Each motor of a toy drone sits in an open cup, and something has to keep it there against 0.36 N of lift. It must go on by hand and let the propeller's wash cool the motor. We need 200,000 a year.

Measure from the motor's axis and from a level 13.8 mm below the cup's rim. The rim is at z = 13.8, 11.0 mm across outside and 9.0 mm inside; lower down the cup widens to 11.2 mm. Two barbs, 2 mm wide, stand at y = ±6.0 with flat undersides at z = 8.9. Their tops slope from the cup's wall at z = 10.3 out to the full reach at z = 9.3, and so spread whatever is pushed down over them.

The motor is 7 mm across. Its top is at z = 17.35, with a nose 2.2 mm across and 0.5 mm high and a 1 mm shaft. The propeller's hub turns from z = 19.2 upward. A guard mount fills the space beyond 5.8 mm from the axis, within 55° of the x axis on the outer side, from z = 10.6 to 12.6.

The lift is small, so a snap fit is enough and saves screws. The cap is injection moulded in ABS.

Its top is at z = 18.6, 0.6 mm under the turning hub. The ceiling at 17.55 leaves the motor 0.2 mm, and a 3.2 mm hole clears its nose.

Two ears reach down at ±y, clear of the guard mount. Each has a 2.4 mm slot that drops over a 2 mm barb and catches with 0.2 mm of play. An ear is 1 mm thick and 5.1 mm long from root to catch, and springs 0.3 mm: 1.5 × 1 × 0.3 / 5.1² = 1.7% strain, which ABS stands for a few fittings. The roots are rounded by 0.3 mm.

Four windows, 2.8 mm wide, open the top and upper sides to the wash. A duct under each leads the air down past the can into the cup.

The part in FreeCAD (millimetres):

```python
"""Pod cap. Holds the motor down; four windows cool it, and two ears hook under the pod's barbs."""

import math
import FreeCAD as App
import Part
from FreeCAD import Vector

LEAD_IN = 0.3
DRAFT, ROUND_DRAFT = 0.6, 1  # on flat and on round walls
LEAN, ROUND_LEAN = (math.tan(math.radians(angle)) for angle in (DRAFT, ROUND_DRAFT))
MOTOR_D = 7
MOTOR_L = 20
POD_D = 11.2
POD_BOTTOM, POD_TOP, POD_PARTING = -4, 13.8, 8.9
POD_FLOOR, FOOT_H = 0.95, 0.4  # the motor stands on feet, so that air passes under it
FLOOR_Z = POD_BOTTOM + POD_FLOOR
MOTOR_Z = FLOOR_Z + FOOT_H
FIT_PLAY = 0.2  # between mouldings that latch or slip together
CAP_D, CAP_TOP, CAP_BORE, CAP_HOLE_D = 10.5, 18.6, MOTOR_D + 0.3, 3.2
WINDOW_W, WINDOW_Z, WINDOW_R, WINDOW_ANGLE = 2.8, 15.6, 2.9, 40
CAP_CEILING = MOTOR_Z + MOTOR_L + FIT_PLAY
DUCT_W, DUCT_R = 2.4, 4.3  # from each window down into the pod
EAR_W, EAR_T, EAR_BAR, EAR_PLAY, EAR_ROOT_R = 4.8, 1, 1.2, 0.1, 0.3
EAR_TOP, EAR_GROOVE = POD_TOP + 1, 0.4
EAR_Y, EAR_CATCH = POD_D / 2 + EAR_PLAY, POD_PARTING - FIT_PLAY
EAR_BOTTOM = EAR_CATCH - EAR_BAR


def polar(radius, angle):
    return radius * math.cos(math.radians(angle)), radius * math.sin(math.radians(angle))


def post(diameter, foot, tip):
    """A drafted round post or core pin, with the given diameter at its tip."""
    height = tip - foot
    return Part.makeCone(diameter / 2 + height * ROUND_LEAN, diameter / 2, height, Vector(0, 0, foot))


def flared(length, width, height, corner):
    """A box that widens upwards by the draft on all four sides."""
    wires = []
    for rise in (0, height):
        grow = rise * LEAN
        x1, x2 = corner.x - grow, corner.x + length + grow
        y1, y2 = corner.y - grow, corner.y + width + grow
        z = corner.z + rise
        wires.append(Part.makePolygon([Vector(x1, y1, z), Vector(x2, y1, z), Vector(x2, y2, z), Vector(x1, y2, z), Vector(x1, y1, z)]))
    return Part.makeLoft(wires, True, True)


WINDOWS = [App.Placement(Vector(*polar(WINDOW_R, a), 0), App.Rotation(Vector(0, 0, 1), a)) for a in (WINDOW_ANGLE, 180 - WINDOW_ANGLE, 180 + WINDOW_ANGLE, -WINDOW_ANGLE)]


def cap_room():
    """The cap's bore, with four ducts that lead the propeller's wash down along the motor."""
    duct_h = WINDOW_Z - POD_TOP
    duct = Part.makeBox(CAP_D / 2 - WINDOW_R, DUCT_W, duct_h, Vector(0, -DUCT_W / 2, POD_TOP))
    limit = Part.makeCylinder(DUCT_R, duct_h, Vector(0, 0, POD_TOP))
    ducts = [duct.transformed(window.toMatrix()).common(limit) for window in WINDOWS]
    lead_in = Part.makeCone(CAP_BORE / 2 + LEAD_IN, CAP_BORE / 2, LEAD_IN, Vector(0, 0, POD_TOP))
    bore = Part.makeCone(CAP_BORE / 2, CAP_BORE / 2 - (CAP_CEILING - POD_TOP) * ROUND_LEAN, CAP_CEILING - POD_TOP - LEAD_IN, Vector(0, 0, POD_TOP + LEAD_IN))
    return bore.multiFuse([lead_in] + ducts).removeSplitter()


part = post(CAP_D, POD_TOP, CAP_TOP)
part = part.makeFillet(0.4, [e for e in part.Edges if e.BoundBox.ZMin > CAP_TOP - 0.01])

ears = Part.makeBox(EAR_W, 2 * (EAR_Y + EAR_T), EAR_TOP - EAR_BOTTOM, Vector(-EAR_W / 2, -EAR_Y - EAR_T, EAR_BOTTOM))
gap = Part.makeBox(EAR_W, 2 * EAR_Y, POD_TOP - EAR_BOTTOM, Vector(-EAR_W / 2, -EAR_Y, EAR_BOTTOM))
roots = [e for e in gap.Edges if e.CenterOfMass.z > POD_TOP - 0.01 and abs(e.CenterOfMass.y) > EAR_Y - 0.01]
ears = ears.cut(gap.makeFillet(EAR_ROOT_R, roots))
part = part.fuse(ears).removeSplitter()

# the slot in each ear runs on up the cap as a groove
groove_y = CAP_D / 2 - EAR_GROOVE + (POD_TOP - EAR_CATCH) * LEAN
groove_w = EAR_W - 2 * EAR_BAR
groove = flared(groove_w, CAP_D - groove_y, CAP_TOP - EAR_CATCH, Vector(-groove_w / 2, groove_y, EAR_CATCH))
part = part.cut(groove)
part = part.cut(groove.rotated(Vector(0, 0, 0), Vector(0, 0, 1), 180))

part = part.cut(cap_room())
part = part.cut(post(CAP_HOLE_D, CAP_CEILING, CAP_TOP))

opening = flared(CAP_D / 2 - WINDOW_R + 0.5, WINDOW_W, CAP_TOP - WINDOW_Z, Vector(0, -WINDOW_W / 2, WINDOW_Z))
for window in WINDOWS:
    part = part.cut(opening.transformed(window.toMatrix()))

result = part.removeSplitter()
Part.show(result)
```
